Route one high-purity gas tube from a regulator line, up and over, and down to a process tool. Datum: the line's vertical axis, at the level of the tool's weld end; x runs right, z up.

- Start: x 0, z 523.2, butt-welded to a 6.35 × 0.9 mm fitting that faces up.
- Finish: x 566, z 0, facing down, for an orbital weld to the same size.
- Clamps need straight tube at x 0, z 671 to 681, and at x 566, z 84 to 134 and 684 to 734.
- Two 12.7 mm tubes lie in the same plane. The outer one rises at x −115, crosses at z 946 and descends at x 604. The inner one rises at x 115, crosses at z 866 and descends at x 528.

The gas is inert, at 10 bar at most, with a 15 bar proof test. The bore must be Ra 0.3 µm or better. Sixty a year.

The two neighbours cross 80 mm apart on their centre lines, which leaves a free lane 67 mm wide. I run this tube down its middle, at z 906, which leaves 30 mm of air on each side. The path is then a flat U with two 90° bends, and nothing has to step out of plane.

Pressure doesn't size the wall: at 15 bar the hoop stress is 1.5 × 4.55 / 1.8 = 3.8 MPa. The 0.9 mm comes from the welds, which need equal walls on both sides.

The bore finish decides the material. I buy 316L tube already electropolished, because a finished bend about 1.84 m long is hard to polish inside. The price is that bending stretches the outer wall by about 3.2 / 15 = 21%, so the finish in the bends must be checked on a sample.

The bend radius is 15 mm on the centre line. The bends end at z 891, far above the clamps, and both ends are cut square.

The part in build123d (millimetres):

```python
"""Overhead tube 5."""

from types import SimpleNamespace as Sizes
from build123d import *

SMALL_LINE = 5
PURE_LINES = (5, 6, 7)
VACUUM_LINE = 8
LINE_PITCH = 115
RISER_X, RISER_PITCH = 1178, 38
CROSS_Z, CROSS_PITCH = 1066, 40
REGULATOR_Z, VACUUM_VALVE_Z = 345, 356
SPOOL = 73
LARGE_TUBE = Sizes(d=12.7, wall=0.9, bend=38)  # 1/2 x 0.035 inch
SMALL_TUBE = Sizes(d=6.35, wall=0.9, bend=15)  # 1/4 x 0.035 inch
LARGE_END = Sizes(tube=LARGE_TUBE, thread=Sizes(d=19.05, p=1.27), neck=17.2, length=11.8, socket=12.8, depth=12.7, mouth=15.6, bore=10.4,
                  af=22.23, nut=17.5, core=17.8, back=10.2, ferrule=16.8, nose=3, front=4, rear=7.2, cam=1.2, cone=14.5, groove=0)
UNION_TEE = Sizes(block=21, mouth=25.8, branch=8, edge=1.5)
CONNECTOR = Sizes(mouth=57.8, hexagon=9, collar=22)  # its mouth from the regulator's centre
GASKET = 0.7
BITE = 0.05  # of each bead into the gasket, once the nut is tight
BEAD_GAP = GASKET - 2 * BITE
LARGE_SEAL = Sizes(name="face seal 1/2", tube=LARGE_TUBE, thread=Sizes(d=22.23, p=1.814), bore=10.2, bead=14.5, head=18.8, collar=20.1, core=20.4, neck=15.2, nose=19.4,
                   male=19, relief=3, male_af=23.81, male_hexagon=7.5, female=14.2, af=27, nut=22.4, back_bore=15.5, gasket=(19.8, 11.2),
                   gland=37, port_gland=30, block=18, run=22.5)
SMALL_SEAL = Sizes(name="face seal 1/4", tube=SMALL_TUBE, thread=Sizes(d=14.29, p=1.411), bore=4.6, bead=7.85, head=11.4, collar=12.65, core=12.9, neck=8.9, nose=12.2,
                   male=15.7, relief=2.4, male_af=15.88, male_hexagon=7.1, female=12.7, af=19.05, nut=20.6, back_bore=9.1, gasket=(11.9, 5.6),
                   gland=40, port_gland=18, block=11, run=15.5)
WELD_STUB = 7
PURE = Sizes(d=50, flats=46, thread=Sizes(d=45, p=1.5), neck=42.8, rim=41, chamber=38, ring=50, ring_top=35, blend=2, step=43, step_top=42, barrel=36,
             wrench=32, wrench_from=80, travel=7.5, foil=0.127, centre=25, span=39, fold=0.55, backing=0.2)
STUB_END = PURE.flats / 2 + WELD_STUB
BALL_VALVE = Sizes(af=27, half=18, end=7)
LARGE_VALVE = Sizes(seal=LARGE_SEAL, half=38.5, w=34, way=8, thread=Sizes(d=30, p=1), neck=28.4, nut=34, rim=28.6, chamber=26, inlet=7.5, seat=11.5, collar=12.5,
                    outlet=6, outlet_y=9.9, dome=1, button=12, crown=60, guide=13.2, bonnet=40.2, turn=450)
SMALL_VALVE = Sizes(seal=SMALL_SEAL, half=29.2, w=27, way=SMALL_SEAL.bore, thread=Sizes(d=26, p=1), neck=24.4, nut=30, rim=24.6, chamber=22, inlet=4.4, seat=9, collar=10,
                    outlet=4, outlet_y=8.25, dome=0.7, button=9, crown=45, guide=10.2, bonnet=40.5, turn=315)


def line_x(n):
    return (n - 1) * LINE_PITCH


def riser_x(n):
    return RISER_X - (n - 1) * RISER_PITCH


def line_tube(n):
    return SMALL_TUBE if n == SMALL_LINE else LARGE_TUBE


def line_valve(n):
    return SMALL_VALVE if n == SMALL_LINE else LARGE_VALVE


def heights(n):
    """The top of line n's tail, the centres of its valve and tee, and the start of its overhead tube."""
    if n in PURE_LINES:
        valve = line_valve(n)
        seal = valve.seal
        port, run = STUB_END + seal.port_gland + BEAD_GAP, seal.run + seal.gland
        valve_z, tee_z, joint = REGULATOR_Z - port - valve.half, REGULATOR_Z + port + run, BEAD_GAP + seal.port_gland
        return Sizes(tail=valve_z - valve.half - joint, valve=valve_z, tee=tee_z, overhead=tee_z + run + joint)
    port, run = CONNECTOR.mouth - LARGE_END.depth, UNION_TEE.mouth - LARGE_END.depth
    outlet = BALL_VALVE.half + LARGE_END.length - LARGE_END.depth
    valve_z = VACUUM_VALVE_Z if n == VACUUM_LINE else REGULATOR_Z - port - SPOOL - outlet
    spools = [valve_z + outlet] if n == VACUUM_LINE else [valve_z + outlet, REGULATOR_Z + port]
    tee_z = spools[-1] + SPOOL + run
    return Sizes(tail=valve_z - outlet - BALL_VALVE.end, valve=valve_z, spools=spools, tee=tee_z, overhead=tee_z + run)


def overhead_path(n):
    """Corners of line n's overhead tube in its own XZ plane, from the stick to the riser's foot."""
    top, reach = CROSS_Z - (n - 1) * CROSS_PITCH, riser_x(n) - line_x(n)
    return [(0, heights(n).overhead), (0, top), (reach, top), (reach, 0)]


n = 5

tube, corners = line_tube(n), overhead_path(n)
with BuildPart() as piece:
    with BuildLine(Plane.XZ):
        FilletPolyline(*corners, radius=tube.bend)
    with BuildSketch(Plane.XY.offset(corners[0][1])):
        Circle(tube.d / 2)
        Circle(tube.d / 2 - tube.wall, mode=Mode.SUBTRACT)
    sweep()

result = piece.part
```
